We need the first intermediate shaft of a greased spur gearbox that rolls a robot's forearm. Measure along the shaft from the inner face of its rear bearing.

- Bearings: two 8 × 16 × 5 ball bearings, inner faces at 0 and 35 mm. They go on at the bench, and their outer rings slide into the castings.
- Driven by: a 72-tooth wheel, module 1, 12 mm bore, from 1 to 8 mm. It must turn with the shaft.
- Drives: a 76-tooth wheel, module 1, 20° pressure angle, from 9.5 to 15.5 mm, on an axis 47.5 mm away. Backlash 0.04 mm, shared by both gears.

Peak torque is 2.7 N m, reversing, at up to 1,260 rpm. Yearly need: 2,000.

An axis distance of 47.5 mm with a 76-tooth wheel leaves 19 teeth for the pinion. At a 21 mm tip diameter it is small enough to cut straight into the shaft, so no joint is needed there. It runs from 8 to 16.5 mm and overlaps its wheel at both sides.

The driven wheel is pressed onto a 12.03 mm seat, against the pinion's end. With 0.03 mm of interference it holds about 36 N m at a friction of 0.1, far above 2.7, so a key would only weaken the shaft.

Next to the bearings the shaft is 10 mm thick, which touches only their inner rings. The journals are 0.005 mm tight. Bending stays under 30 MPa.

The teeth reverse under load all day. So the shaft is turned from 16MnCr5, hobbed, case hardened, and ground on its seats.

CAD program (CadQuery, mm):

```python
"""J4 first shaft."""

import math
import cadquery as cq


def polar(radius, angle):
    return (radius * math.cos(math.radians(angle)), radius * math.sin(math.radians(angle)))


TIGHT = 0.03  # a pressed shaft is this much over its bore
SNUG = 0.01  # a bearing's seat or a cross pin's hole is this much tight; the small journals and the wrist's trunnions half of it
BACKLASH = 0.04  # of a mesh, in modules
SECOND_STAGE = (1, 19, 76)
JOURNAL, WHEEL_SEAT = 8, 12
FIRST_BEARING = (JOURNAL, 16, 5)
J4_SPLIT = 102
J4_FLOOR = 137
J4_SPAN = J4_FLOOR - J4_SPLIT
EDGE = 0.3


def turned(diameter, z0, z1, ends):
    """A step of the shaft, chamfered at the chosen ends."""
    step = cq.Workplane("XY", origin=(0, 0, z0)).circle(diameter / 2).extrude(z1 - z0)
    return step.faces(ends).edges().chamfer(EDGE)


def tip(module, count):
    return module * (count + 2)


def thinning(stage):
    """Half the backlash of a stage comes off each of its gears."""
    return stage[0] * BACKLASH / 2


def teeth(stage, count, z0, z1):
    """A bar of 20 degree involute teeth, left long at the tips; one tooth stands on +x."""
    module = stage[0]
    pitch, angle = module * count / 2, math.radians(20)
    base, root, outer = pitch * math.cos(angle), pitch - 1.25 * module, pitch + 1.1 * module

    def involute(a):
        return math.tan(a) - a

    def half(r):
        return math.degrees(
            (math.pi * module / 2 - thinning(stage)) / (2 * pitch)
            + involute(angle)
            - involute(math.acos(min(base / r, 1)))
        )

    radii = (root, base, (base + outer) / 2, outer)
    outline = cq.Workplane("XY", origin=(0, 0, z0))
    for k in range(count):
        at = 360 * k / count
        up = [polar(r, at - half(r)) for r in radii]
        down = [polar(r, at + half(r)) for r in radii]
        outline = outline.lineTo(*up[0]) if k else outline.moveTo(*up[0])
        outline = (
            outline.lineTo(*up[1])
            .threePointArc(up[2], up[3])
            .lineTo(*down[3])
            .threePointArc(down[2], down[1])
            .lineTo(*down[0])
        )
    return outline.close().extrude(z1 - z0)


module, count, _ = SECOND_STAGE
journal, length = JOURNAL + SNUG / 2, FIRST_BEARING[2] - 0.3

pinion = turned(tip(module, count), 8, 16.5, "|Z").intersect(teeth(SECOND_STAGE, count, 8, 16.5))

result = (
    turned(journal, -length, 0, "<Z")
    .union(turned(10, 0, 1, "<Z"))
    .union(turned(WHEEL_SEAT + TIGHT, 1, 8, "<Z"))
    .union(pinion)
    .union(turned(10, 16.5, J4_SPAN, ">Z"))
    .union(turned(journal, J4_SPAN, J4_SPAN + length, ">Z"))
)
```
